We need the tube of a small air cylinder, 20,000 a year. Measure from its front end face.

A cover screws into each end until its 34 mm shoulder meets the tube. Each cover has an M27 x 1 spigot 8 mm long. The spigot's first 2.4 mm is a 24.8 mm neck carrying a 24.5 x 1.5 O-ring. The covers' threads start at a fixed angle to their air ports, and the ports must line up within 5 degrees.

Between the spigots runs a piston for a 25 mm bore. With its bumpers it is 21.5 mm long, and it travels 200.5 mm. Its seal, 25.8 mm across when free, goes in from one end. Seal and guide ring need full bore from 13.5 to 225.7 mm.

Pressure is 10 bar, proof 15 bar. The tube must stay inside a 38 mm circle and under 200 g.

Travel, piston and two spigots add up to 200.5 + 21.5 + 16 = 238 mm of length. I use aluminium 6063 cylinder tube, 30 mm outside and 25 mm inside, bought hard anodised and polished, so only the ends are turned. In steel it would weigh nearly 400 g.

Each mouth is bored to 27.2 mm over the neck. That leaves a 1.2 mm gap and squeezes the O-ring by 20%. A short cone opening to 27.9 mm leads the ring in. The lip there is 1.05 mm thick and sees 1.5 x 27.9 / 2.1 = 20 MPa at proof pressure.

The thread runs to 9 mm, past the spigot's end. Its 26 mm core is wider than the free seal, and a cone from 10.5 to 12 mm then closes the seal into the bore. Full bore runs from 12 to 226 mm.

Each end is faced and threaded in one chucking, which ties its thread to its face. A round tube rechucked by hand would lose its angle between the ends, and the ports would not line up. So a lathe with two synchronised spindles hands the tube from one to the other without letting it turn, and the second thread starts at a set angle to the first.

The part in CadQuery (millimetres):

```python
"""Barrel."""

import cadquery as cq

BORE, STROKE = 25, 200
TRAVEL = STROKE + 0.5  # the stroke's tolerance is +1.5/0
PISTON_L = 15.5
BUMPER_T = 3
SPIGOT_D = 27
SPIGOT_PITCH = 1
SPIGOT_L = 8
NECK_L = 2.4
BARREL_D = 30
BARREL_L = TRAVEL + PISTON_L + 2 * (BUMPER_T + SPIGOT_L)  # set by the stroke
MOUTH_D, BARREL_CORE_D = 27.2, SPIGOT_D - SPIGOT_PITCH  # O-ring seat and thread core
MOUTH_LEAD_D, MOUTH_LEAD_L = 27.9, 0.7  # cone that takes the O-ring in
BARREL_THREAD_Z, BARREL_CORE_Z, BARREL_BORE_Z = 9, 10.5, 12  # from each end


def half_section(*points):
    """The sketch of a round piece, from (diameter, z) corners."""
    return cq.Workplane("XZ").polyline([(d / 2, z) for d, z in points]).close()


barrel = cq.Workplane("XY").circle(BARREL_D / 2).circle(BORE / 2).extrude(BARREL_L)
mouth = half_section(
    (0, 0), (MOUTH_LEAD_D, 0), (MOUTH_D, MOUTH_LEAD_L), (MOUTH_D, NECK_L), (SPIGOT_D, NECK_L),
    (SPIGOT_D, BARREL_THREAD_Z), (BARREL_CORE_D, BARREL_THREAD_Z), (BARREL_CORE_D, BARREL_CORE_Z),
    (BORE, BARREL_BORE_Z), (0, BARREL_BORE_Z))
end = mouth.revolve(360, (0, 0, 0), (0, 1, 0))
barrel = barrel.cut(end).cut(end.mirror("XY", (0, 0, BARREL_L / 2)))

result = barrel
```
